- Lifting screw of a hand-wound car jack. It draws a nut toward a plain cross pin, with up to 22.1 kN of tension.
- Datum: the plain pin's axis, on the screw's centre line. The screw turns in the pin's 12.2 mm hole.
- Outward side: a needle thrust bearing, 12 mm bore and Ø26, whose turning face is 19.25 mm out. The arms' ears reach 17 mm out.
- Inward side: a sleeve of 10.7 mm bore, from 11.7 to 37.2 mm, is closed round the screw and must be held endwise.
- The nut, about 20 mm long, travels from 353 mm to 49 mm inward.
- A loose crank with a 150 mm throw hooks on at the outward end. Its round bar is 8 to 10 mm thick, and the hand force at most 200 N.
- The load must never turn the screw back, even with fresh grease.
- 200,000 a year, used in rain and salt.

Holding the load comes first, so the thread is a single-start Tr12x2 with a lead angle of 3.3°. Greased friction of 0.12 holds about 7°, and even 0.08 holds 4.7°. At 22.1 kN the thread takes 22 N m, or 149 N on the crank.

The 9.5 mm core carries 312 MPa in tension, about 390 MPa with the torque. 42CrMo4, cold worked to about 700 MPa at yield, takes that without quenching, so the rod stays straight.

The thread is rolled on a 10.7 mm shank and stands 0.65 mm above it, which forms the step that holds the sleeve. It ends 371 mm inward, past the nut's farthest position. The journal is 11.95 mm.

The outward end is upset into a Ø22 shoulder for the bearing, then flattened to an eye 5.5 mm thick, all in one piece. Its 10.5 mm hole takes the 10 mm hook, and its centre at 41 mm is well clear of the ears. The flats meet the shoulder without a blend, a notch to watch in tests. Black manganese phosphate holds the grease.

CAD program (CadQuery, mm):

```python
"""Lead screw."""

import cadquery as cq
from math import cos, radians, sin, tan

TRUNNION_D = 23
FLAT = 8.5
NEEDLES_H = 3
RACE_H = 2.75
CUP_FLOOR = 5
NEEDLES_X = FLAT + CUP_FLOOR
RACE_X = NEEDLES_X + NEEDLES_H
SCREW_D, LEAD, CORE_D, THREAD_ANGLE, ROOT_FLAT = 12, 2, 9.5, 30, 0.65
ROD_D = 10.7                 # the rolled thread rises from it
SEAT_D, SEAT_X, SEAT_CONE = SCREW_D - 0.05, -10, 1.5
TIP_X, TIP_CHAMFER = -371, 1
SHOULDER_X, SHOULDER_D, SHOULDER_H, SHOULDER_CONE = RACE_X + RACE_H, 22, 6, 2
EYE_X, EYE_D, EYE_T = 41, 19, 5.5
EYE_HOLE = 10.5              # takes a crank's hook of up to 10
SLEEVE_L = 25.5
END_PLAY = 0.2
SLEEVE_X = -TRUNNION_D / 2 - END_PLAY
THREAD_END = SLEEVE_X - SLEEVE_L


def thread_groove():
    """One right-hand turn of a trapezoidal groove about x."""
    root, mouth = CORE_D / 2, SCREW_D / 2 + 0.1
    half = ROOT_FLAT / 2 + (mouth - root) * tan(radians(THREAD_ANGLE / 2))
    path = cq.Wire.makeHelix(LEAD, LEAD, root, dir=cq.Vector(1, 0, 0))
    groove = (
        cq.Workplane("XZ")
        .polyline([(-ROOT_FLAT / 2, root), (ROOT_FLAT / 2, root), (half, mouth), (-half, mouth)])
        .close()
        .sweep(cq.Workplane(obj=path), isFrenet=True)
    )
    return groove.solids().val()


def screw_end():
    """Shank, bearing seat, and the upset shoulder with its flattened eye."""
    neck_x, eye_r = SHOULDER_X + SHOULDER_H, EYE_D / 2
    end = (
        cq.Workplane("XY")
        .moveTo(EYE_X + eye_r, 0)
        .lineTo(THREAD_END, 0)
        .lineTo(THREAD_END, ROD_D / 2)
        .lineTo(SEAT_X - SEAT_CONE, ROD_D / 2)
        .lineTo(SEAT_X, SEAT_D / 2)
        .lineTo(SHOULDER_X, SEAT_D / 2)
        .lineTo(SHOULDER_X, SHOULDER_D / 2)
        .lineTo(neck_x - SHOULDER_CONE, SHOULDER_D / 2)
        .lineTo(neck_x, eye_r)
        .lineTo(EYE_X, eye_r)
        .threePointArc(
            (EYE_X + eye_r * cos(radians(45)), eye_r * sin(radians(45))),
            (EYE_X + eye_r, 0),
        )
        .close()
        .revolve(360, (0, 0, 0), (1, 0, 0))
    )
    for side in (-1, 1):
        flat = cq.Workplane("XY").box(2 * EYE_D, 2 * EYE_D, EYE_D)
        # the flats meet the shoulder without a blend
        end = end.cut(flat.translate((neck_x + EYE_D, 0, side * (EYE_T + EYE_D) / 2)))
    return end


r, groove, end = SCREW_D / 2, thread_groove(), screw_end()
rod = (
    cq.Workplane("XY")
    .polyline([(TIP_X, 0), (THREAD_END, 0), (THREAD_END, r), (TIP_X + TIP_CHAMFER, r), (TIP_X, r - TIP_CHAMFER)])
    .close()
    .revolve(360, (0, 0, 0), (1, 0, 0))
)
grooves = [
    groove.moved(cq.Location(cq.Vector(x, 0, 0)))
    for x in range(TIP_X - LEAD, round(THREAD_END) + LEAD, LEAD)
]
eye_hole = cq.Workplane("XY").center(EYE_X, 0).circle(EYE_HOLE / 2).extrude(EYE_T, both=True)

result = cq.Workplane(obj=rod.val().cut(*grooves)).union(end).cut(eye_hole)
```
